A short toothed belt in a robot's forearm runs on fixed centres, so its idler must do the tensioning. This pin carries the idler, a 6000 ball bearing (10 × 26 × 8 mm), on a flat plate. The belt's middle runs 22 mm above the plate, and one M4 thread in the plate is all there is to hold on to. A fitter must be able to take up at least 0.5 mm of belt length each way by hand, then lock it. A washer enters the top 1.5 mm of the bearing's bore and clamps the inner ring from above. At the drive's peak the belt pulls with about 170 N and bends by 32° round the bearing. The space is dry and closed; 1,500 pins a year.

With a single thread and no slot, the simplest adjuster is an eccentric. The pin is turned from C45, and its 4.5 mm screw hole is drilled 1.5 mm off centre. Turning the pin about the screw moves the bearing up to 1.5 mm towards the belt or away from it, which is worth more than the 0.5 mm of belt length asked for.

The post is 14 mm across and 18 mm high, which puts the middle of the 8 mm bearing at 22 mm. Above it a 9.98 mm journal centres the bearing. The journal is 6.2 mm long and ends 0.3 mm below the washer's tip, so the screw clamps the ring and not the pin.

The belt presses with 2 × 170 × sin 16° = 94 N. At 22 mm height that tips the post with 2.1 Nm. From the screw to the nearest edge of the post's foot is 5 mm, so 420 N of clamping holds it, which is little for an M4. A 2.5 mm hole in the side, 3 mm deep, takes a tommy bar.

CAD program (build123d, mm):

```python
"""A4 idler pin."""

import math
from collections import namedtuple
from functools import cache
from build123d import *

SEAT = 0.01
LEAD = 0.5  # lead-in chamfer
STOCK = 3
POCKET_R = 10.5
PITCH = {3: 0.5, 4: 0.7, 5: 0.8, 6: 1, 8: 1.25, 10: 1.5, 12: 1.75, 16: 2}
CLEAR = {3: 3.4, 4: 4.5, 5: 5.5, 6: 6.6, 8: 9, 10: 11, 12: 13.5, 16: 18}
CUT = Mode.SUBTRACT


def up(z, x=0, y=0):
    return Plane((x, y, z), (1, 0, 0), (0, 0, 1))


def down(z, x=0, y=0):
    return Plane((x, y, z), (1, 0, 0), (0, 0, -1))


def left(y, x=0, z=0):
    return Plane((x, y, z), (1, 0, 0), (0, 1, 0))


def within(outer, inner):
    return Plane(outer.location * inner.location)


def sketch(corners, radius=0, plane=Plane.XY):
    """A face inside corners (x, y) or (x, y, own radius)."""
    spans = []
    for k, corner in enumerate(corners):
        before, here, after = (Vector(*corners[(k + i) % len(corners)][:2]) for i in (-1, 0, 1))
        r = corner[2] if len(corner) > 2 else radius
        a, b = (before - here).normalized(), (after - here).normalized()
        half = math.radians(a.get_angle(b)) / 2
        spans.append([here + a * (r / math.tan(half)), here + (a + b).normalized() * (r / math.sin(half) - r), here + b * (r / math.tan(half))] if r else [here])
    edges = []
    for span, following in zip(spans, spans[1:] + spans[:1]):
        edges += [Edge.make_three_point_arc(*span)] if len(span) > 1 else []
        edges += [Edge.make_line(span[-1], following[0])] if (span[-1] - following[0]).length > 1e-6 else []
    return plane * Face(Wire(edges))


def prism(corners, z0, z1, plane=Plane.XY, radius=0, taper=0, mode=Mode.ADD):
    way = plane.z_dir * math.copysign(1, z1 - z0)
    face = sketch(corners, radius, plane.offset(z0))
    return extrude(face if face.normal_at().dot(way) > 0 else -face, abs(z1 - z0), dir=way, taper=taper, mode=mode)


def turned(profile, plane=Plane.XY, mode=Mode.ADD):
    """The profile (r, z) revolved about the plane's normal."""
    return revolve(sketch(profile, 0, within(plane, Plane.XZ)), Axis(plane.origin, plane.z_dir), mode=mode)


def rod(diameter, z0, z1, plane=Plane.XY, at=((0, 0),), mode=Mode.ADD):
    faces = [within(plane, up(z0, x, y)) * Face(Wire.make_circle(diameter / 2)) for x, y in at]
    return extrude(faces, z1 - z0, dir=plane.z_dir, mode=mode)


Holes = namedtuple("Holes", "plane at kind size depth spot blind fine drilled", defaults=[None, False, None, None])
Bore = namedtuple("Bore", "plane steps fits", defaults=[()])
Facing = namedtuple("Facing", "plane outline height", defaults=[STOCK + 1])


def thread_pitch(holes):
    return holes.fine or PITCH[holes.size]


def drill_size(holes):
    if holes.kind in ("tap", "nut"):
        return round(holes.size - thread_pitch(holes) + 0.01, 1)
    return CLEAR[holes.size] if holes.kind == "clear" else holes.size


def drill_depth(holes):
    return holes.drilled or holes.depth + (2 * thread_pitch(holes) if holes.kind == "tap" else 0)


def hole_cuts(holes):
    r, deep = drill_size(holes) / 2, drill_depth(holes)
    mouth = holes.size / 2 if holes.kind in ("tap", "nut") else r
    profile = [(0, holes.spot[1]), (holes.spot[0] / 2, holes.spot[1]), (holes.spot[0] / 2, 0), (mouth, 0)] if holes.spot else [(0, LEAD), (mouth, LEAD)]
    profile += [(mouth, 0 if holes.kind == "cone" else -holes.depth)]
    profile += [(r, -holes.depth), (r, -deep), (0, -deep - r * math.tan(math.radians(20)))] if holes.kind == "tap" else [(0, -deep - holes.blind * r * math.tan(math.radians(31)))]
    hole = turned(profile, mode=Mode.PRIVATE)
    return [holes.plane * Pos(x, y) * hole for x, y in holes.at]


def bore_cuts(bore):
    profile, top = [(0, 0)], 0
    for diameter, depth in bore.steps:
        r = diameter / 2
        profile += [(r + LEAD, -top), (r, -top - LEAD)] if diameter in bore.fits else [(r, -top)]
        profile, top = [*profile, (r, -depth)], depth
    return [turned([*profile, (0, -top)], bore.plane, Mode.PRIVATE)]


def facing_cuts(facing):
    if isinstance(facing.outline, list):
        return [prism(facing.outline, 0, facing.height, facing.plane, POCKET_R, mode=Mode.PRIVATE)]
    return [rod(facing.outline, 0, facing.height, facing.plane, mode=Mode.PRIVATE)]


def machined(*features):
    """Cuts the faces, then the bores, then the holes."""
    for kind, cuts in ((Facing, facing_cuts), (Bore, bore_cuts), (Holes, hole_cuts)):
        if tools := [cut for feature in features if isinstance(feature, kind) for cut in cuts(feature)]:
            add(tools, mode=CUT)


BEARINGS = {"6800": (10, 19, 5), "6900": (10, 22, 6), "6000": (10, 26, 8), "6805": (25, 37, 7), "6807": (35, 47, 7), "6007": (35, 62, 14), "6809": (45, 58, 7), "6815": (75, 95, 10)}  # sealed, clearance C3
MOTOR_PLATE_X = 222
MOTOR_PLATE = 10
CHEEK_OUT = 50
ECCENTRIC = 1.5
A5_BELT_X, A4_BELT_X, WRIST_BELT_Y = 240, 254, 63.5
IDLER_POST, IDLER_WIDTH, IDLER_WASHER = 14, BEARINGS["6000"][2], 1.5
IDLER_JOURNAL = BEARINGS["6000"][0] / 2 - SEAT  # radius


def idler_profile(post):
    r, top = IDLER_JOURNAL, post + IDLER_WIDTH - IDLER_WASHER - 0.3
    return [(0, 0), (IDLER_POST / 2 - LEAD, 0), (IDLER_POST / 2, LEAD), (IDLER_POST / 2, post), (r, post), (r, top - 0.3), (r - 0.3, top), (0, top)]


def idler_holes(post):
    return [Holes(down(0), [(-ECCENTRIC, 0)], "clear", 4, post + IDLER_WIDTH), Holes(left(IDLER_POST / 2, 0, post / 2), [(0, 0)], "drill", 2.5, 3, blind=True)]


@cache
def make_idler_pin(post):
    with BuildPart() as pin:
        turned(idler_profile(post))
        machined(*idler_holes(post))
    return pin.part


IDLER_POSTS = {"A4 idler pin": A4_BELT_X - MOTOR_PLATE_X - MOTOR_PLATE - IDLER_WIDTH / 2, "A5 idler pin": A5_BELT_X - MOTOR_PLATE_X - MOTOR_PLATE - IDLER_WIDTH / 2, "Wrist idler pin": WRIST_BELT_Y - CHEEK_OUT - IDLER_WIDTH / 2}

result = make_idler_pin(IDLER_POSTS['A4 idler pin'])
```
